Two posts hold a 10 mm bridge plate parallel to a 12 mm base plate in a small vibrating drive; that makes 800 posts a year.

The plates' facing surfaces are 52 mm apart. At each post an M6 × 20 cap screw comes through the base from below and another through the bridge from above, on the post's axis. Each pulls with about 6 kN. The sideways forces of the drive are taken by other pins, so the post only has to keep the distance and stay tight at 30 Hz.

Moving parts pass close by: the nearest sweeps to 20 mm from the post's axis. The drive is enclosed, dry and at most warm to the hand.

Length and square ends are what count here, and a lathe gives both from round bar. I take 6061-T6 aluminium, 16 mm thick and 52 mm long.

Around the M6 hole the section is π/4 × (16² − 6²) = 173 mm², so 6 kN of screw tension presses it with 35 MPa. That is far below yield, and the joint keeps its tension. The radius of 8 mm leaves 12 mm to the nearest moving part.

Both ends are tapped M6, 17 mm deep. The screws reach in 20 − 12 = 8 mm below and 10 mm above, so neither bottoms. The two drillings leave about 9 mm of solid metal between them. Both ends are alike, and the post can't be fitted the wrong way up.

CAD program (FreeCAD, mm):

```python
"""Post."""

import FreeCAD as App
import Part
from FreeCAD import Vector

DOWN = Vector(0, 0, -1)
UP = Vector(0, 0, 1)
PITCH = {3: 0.5, 4: 0.7, 5: 0.8, 6: 1, 8: 1.25, 10: 1.5}
SHEET = 1.5
FOOT_H = 22
BOTTOM = FOOT_H
AXIS_Z = 94
DAMPER_H = 25
BASE_T = 12
BASE_Z = BOTTOM + SHEET + DAMPER_H
DECK = BASE_Z + BASE_T
ARM_H = 30
MAIN_FLANGE = (30.5, 2)
FLOAT = 0.5
SHIM = (12, 18, 1)
BRIDGE_Z = AXIS_Z + ARM_H / 2 + FLOAT + MAIN_FLANGE[1] + SHIM[2]
POST_D = 16
TAP_L = 17


def on(point, way):
    """A place whose z points along way."""
    return App.Placement(point, App.Rotation(UP, way))


def blind_hole(place, d, depth, core=None):
    """A hole from place along its -z: d for depth, and below a thread 3 pitches of core drill; it ends in the drill's point."""
    core, end = (core, depth + 3 * PITCH[d]) if core else (d, depth)
    tip = 0.3 * core
    hole = Part.makeCylinder(d / 2, depth, Vector(0, 0, -depth))
    steps = [Part.makeCone(0, core / 2, tip, Vector(0, 0, -end - tip))]
    if end > depth:
        steps.append(Part.makeCylinder(core / 2, end - depth, Vector(0, 0, -end)))
    hole = hole.multiFuse(steps).removeSplitter()
    return hole.transformed(place.toMatrix())


def tapped(place, d, depth):
    return blind_hole(place, d, depth, d - PITCH[d])


POST_L = BRIDGE_Z - DECK

part = Part.makeCylinder(POST_D / 2, POST_L)
part = part.cut(tapped(on(Vector(0, 0, 0), DOWN), 6, TAP_L))
part = part.cut(tapped(on(Vector(0, 0, POST_L), UP), 6, TAP_L))

result = part
Part.show(result)
```
